The crane's slewing head is a weldment that must bolt down on its slewing post. You design the head's foot.

Below it is the post's flange: 320 outside, 25 thick, with a 100 bore up its middle. On a 260 circle it has M16 threads at 35, 70, 110, 145, 215, 250, 290 and 325°, and two 12 mm dowels standing up at 127.5 and 307.5°. Zero is the boom's direction.

Above it, a 20 mm upright plate stands on the line from 0 to 180°, reaching 148 each way. Two 12 mm ribs stand at 90 and 270°, out to 130. No hose or cable passes through the middle.

The boom tips the joint with up to 34 kNm, when it tears at snagged weed, and slewing twists it with up to 2.4 kNm. Rain falls on it. 12 a year.

A round plate of 320 matches the flange below. Since nothing passes through, I leave the centre solid: it keeps rain out of the post's bore and gives the upright plate an unbroken seat.

With the head tipping about the flange's rim, the furthest bolt carries about 35 kN, well within M16. That bolt stands 65 from the upright plate's face, so it bends the foot with about 2.3 kNm. Spread over some 130 of length, 20 mm thickness gives about 260 MPa, three quarters of the yield of S355. An M16 × 40 bolt then keeps 20 of thread in the post.

The plate is cut by laser and drilled in a jig. Bolt holes are 17.5. The dowel holes are 12.05, a close slip fit, because the dowels locate the head and can take the twist: 2.4 kNm / 0.26 m = 9.2 kN as a pair of forces. They are drilled 11.5 at first and reamed to 12.05 through the jig once the head is welded, since the welds draw the foot together by more than the 0.05 of play.

The model, in CadQuery:

```python
"""Head flange."""

import math
import cadquery as cq

heavy = 20
clear = {5: 5.5, 6: 6.6, 8: 9, 10: 11, 12: 13.5, 16: 17.5, 20: 22, 24: 25}
flange_d = 320
flange_pcd = 260
flange_angles = (35, 70, 110, 145, 215, 250, 290, 325)
dowel_angle, dowel_slip = 127.5, 12.05


def polar(r, degrees):
    return r * math.cos(math.radians(degrees)), r * math.sin(math.radians(degrees))


def ring_of(count, d, start=0):
    return [polar(d / 2, start + 360 * k / count) for k in range(count)]


flange_bolts, dowel_at = [polar(flange_pcd / 2, a) for a in flange_angles], ring_of(2, flange_pcd, dowel_angle)

result = (
    cq.Workplane("XY")
    .circle(flange_d / 2)
    .extrude(heavy)
    .cut(cq.Workplane("XY").pushPoints(flange_bolts).circle(clear[16] / 2).extrude(heavy))
    .cut(cq.Workplane("XY").pushPoints(dowel_at).circle(dowel_slip / 2).extrude(heavy))
)
```
